On top of a laser engraver's fixed table lies a loose plate that carries flat work. It comes off by hand whenever the clamp below it is needed.

From the middle of the table, x to the right and y to the rear:

- The table is flat, 320 x 236 mm.
- Four screw heads stand on it at x = ±150, y = ±111, each 7.6 in diameter and 2.2 high. They may locate the plate.
- The table has an opening from x = -100 to 100 and y = -60 to 10, which the plate must bridge under 50 N.
- Work shouldn't lie on unbroken metal: smoke and heat need somewhere to go beneath a cut.
- Removal needs one finger and no tool.
- The beam strikes it at times.

Yearly number: 1,200.

This plate takes the beam's leftovers, so bare 5052 aluminium, laser cut and then dimpled in a press, is right: no coating to burn, and cheap to replace. It has the table's outline, 320 x 236, and is 1.5 thick, which makes it about 0.3 kg.

Four holes of 8.2 drop over the screw heads and locate it with 0.3 of play all round. The heads stand 0.7 above the sheet, 1.3 lower than the dimples that carry the work.

Forty-eight slots of 36 x 4, in six columns and eight rows, break up the surface. Eight of them lie over the table's opening and pass air; the others are pockets 1.5 deep beneath the work. For cutting, slots alone fall short: table and flat-lying work would close these forty pockets, and a cut between two rows would lie on 22 mm of whole metal. So the plate has 42 round dimples, 12 in diameter and pressed 2 upward, one midway between neighbouring slots of each column. They lift the work, so smoke can leave beneath it on all sides; only where a cut crosses a dimple's crown does it still touch metal. The dimples take 2 of the 18 that the lens can be raised for thick work. They stand 48 apart across the plate and 26 from front to rear, so work smaller than that may tip. So may work up to twice that, 96 x 52, unless it is placed with dimples on all sides of its middle.

Strength is decided at a slot row over that opening, where 56 mm of web is left. With 50 N across the middle, 25 N x 23 mm gives 27 MPa, which is harmless. The finger hole, 20 in diameter at y = -26, is over the opening too, so a finger can hook under the plate.

The model, in build123d:

```python
"""Vented plate. Lies on the bed, located by the heads of the bed's screws."""

import math
from build123d import *

BED = (320, 236)
VENT_T = 1.5
BED_HOLES = [(x, y) for x in (-150, 150) for y in (-111, 111)]
VENT_SLOT, VENT_PITCH, VENT_COUNT = (36, 4), (48, 26), (6, 8)
VENT_GRIP, VENT_GRIP_D = (0, -26), 20  # finger hole over the clamp's window
DIMPLE_D, DIMPLE_H = 12, 2  # pressed upward; they lift the work, so that smoke can leave beneath it
DIMPLE_R = (DIMPLE_D ** 2 / 4 + DIMPLE_H ** 2) / (2 * DIMPLE_H)  # of the dome's upper face
UP = (0, 0, 1)
RIGHT = (1, 0, 0)
REAR = (0, 1, 0)


def sin(angle):
    return math.sin(math.radians(angle))


def cos(angle):
    return math.cos(math.radians(angle))


def tan(angle):
    return sin(angle) / cos(angle)


def outline(*corners):
    """A closed sketch through corners (x, y), or (x, y, radius) where they are rounded."""
    points, edges, ends = [Vector(c[0], c[1]) for c in corners], [], []
    for k, (corner, point) in enumerate(zip(corners, points)):
        back, on = (points[k - 1] - point).normalized(), (points[(k + 1) % len(points)] - point).normalized()
        reach = corner[2] / tan(back.get_angle(on) / 2) if len(corner) > 2 else 0
        ends.append((point + back * reach, point + on * reach))
        if reach:
            edges.append(Edge.make_tangent_arc(ends[-1][0], -back, ends[-1][1]))
    edges += [Edge.make_line(a[1], b[0]) for a, b in zip(ends, ends[1:] + ends[:1]) if (a[1] - b[0]).length > 1e-6]
    return Face(Wire(edges))


def span(x0, x1, y0, y1, r=0):
    return outline((x0, y0, r), (x1, y0, r), (x1, y1, r), (x0, y1, r))


def rect(size, centre=(0, 0), r=0):
    return span(centre[0] - size[0] / 2, centre[0] + size[0] / 2, centre[1] - size[1] / 2, centre[1] + size[1] / 2, r)


def slot(size, centre=(0, 0)):
    return rect(size, centre, min(size) / 2)


def disc(d, centre=(0, 0)):
    return Face(Wire.make_circle(d / 2, Plane((*centre, 0))))


def pad(axis, start, end, *sketches, mode=Mode.ADD, frame=Location()):
    """Extrudes sketches along an axis from start to end. They are drawn in y-z, x-z or x-y."""
    plane, way = {"x": (Plane.YZ.offset(start), RIGHT), "y": (Plane.XZ.offset(-start), REAR), "z": (Plane.XY.offset(start), UP)}[axis]
    turned_way = (Location((0, 0, 0), frame.orientation) * Location(way)).position * math.copysign(1, end - start)
    extrude([frame * plane.location * sketch for sketch in sketches], abs(end - start), turned_way, mode=mode)


def cut(axis, start, end, *sketches, frame=Location()):
    pad(axis, start, end, *sketches, mode=Mode.SUBTRACT, frame=frame)


def holes(axis, start, end, d, centres, frame=Location()):
    cut(axis, start, end, *[disc(d, centre) for centre in centres], frame=frame)


VENT_AT = [(VENT_PITCH[0] * (i - (VENT_COUNT[0] - 1) / 2), VENT_PITCH[1] * (k - (VENT_COUNT[1] - 1) / 2)) for i in range(VENT_COUNT[0]) for k in range(VENT_COUNT[1])]
DIMPLE_AT = [(x, y + VENT_PITCH[1] / 2) for x, y in VENT_AT if y < VENT_AT[-1][1]]  # midway between the slots of a column

with BuildPart() as plate:
    pad("z", 0, VENT_T, rect(BED, r=4))
    cut("z", 0, VENT_T, *[slot(VENT_SLOT, centre) for centre in VENT_AT])
    holes("z", 0, VENT_T, 8.2, BED_HOLES)
    holes("z", 0, VENT_T, VENT_GRIP_D, [VENT_GRIP])
    middle = Plane.XY.offset(VENT_T + DIMPLE_H - DIMPLE_R)  # both faces of a dome share it, so the sheet keeps its thickness
    with Locations(*DIMPLE_AT):
        add(Solid.make_sphere(DIMPLE_R, middle, 45))  # from 45 degrees up, so that its foot lies within the sheet
        add(Solid.make_sphere(DIMPLE_R - VENT_T, middle), mode=Mode.SUBTRACT)

result = plate.part
```
